- A drone's landing leg is soft plastic, and its screws would sink into it and work loose. This part carries the screw's force past the plastic and still keeps the leg in place.
- Datum: the screw's axis, and the flat underside of a laminate plate. The plate's hole for the screw is 3.2 mm.
- The leg's pad is 3 mm thick and lies against that plate. Its hole will be made to suit this part.
- The screw is an M3 button head, 5.7 mm across, and comes from below. It is tightened to 0.6 N m, which gives about 1,000 N.
- Below the pad there is room for a diameter of 7 mm round the axis.
- The laminate bears a little over 200 MPa flatwise.
- Outdoor use, with dew and grit.
- 3,200 a year.

At 1,000 N the screw needs a hard path from its head to the plate, and the soft pad needs a limited squeeze. A flanged tube does both.

- **Length:** the tube reaches 2.9 mm above its flange. The 3 mm pad is therefore pressed by 0.1 mm, and then metal meets the plate.
- **Tube:** 4.5 mm outside and 3.2 mm inside. Its end, with a 0.1 mm chamfer, has 6.5 mm², so it sees 1,000 / 6.5 = 154 MPa. That is below the yield of 6061-T6, about 275 MPa, and below what the laminate bears.
- **Flange:** 6.5 mm across and 0.6 mm thick. It holds a ring of pad 1 mm wide, carries the whole screw head, and fits the 7 mm room.
- **Process:** every surface is round about one axis, so the part is turned and drilled from bar and parted off at the flange. Anodising protects it from the wet.

The model, in FreeCAD:

```python
"""Leg sleeve. The screw draws its upper end onto the laminate plate; its flange holds the pad.

z runs up the screw's axis from the flange's lower face; the plate's underside is at z = 3.5.
"""

import FreeCAD as App
import Part
from FreeCAD import Vector

M3_CLEAR = 3.2
LEG_PAD = 3
SLEEVE_D, SLEEVE_L, FLANGE_D, FLANGE_T = 4.5, LEG_PAD - 0.1, 6.5, 0.6  # takes a leg screw's force past the soft pad


def turned(profile):
    """A solid of revolution about z from (r, z) corners."""
    points = [Vector(x, 0, z) for x, z in profile]
    face = Part.Face(Part.makePolygon(points + points[:1]))
    return face.revolve(Vector(0, 0, 0), Vector(0, 0, 1), 360)


r, top = SLEEVE_D / 2, FLANGE_T + SLEEVE_L

result = turned([(M3_CLEAR / 2, 0), (FLANGE_D / 2, 0), (FLANGE_D / 2, FLANGE_T), (r, FLANGE_T), (r, top - 0.1), (r - 0.1, top), (M3_CLEAR / 2, top)])
Part.show(result)
```
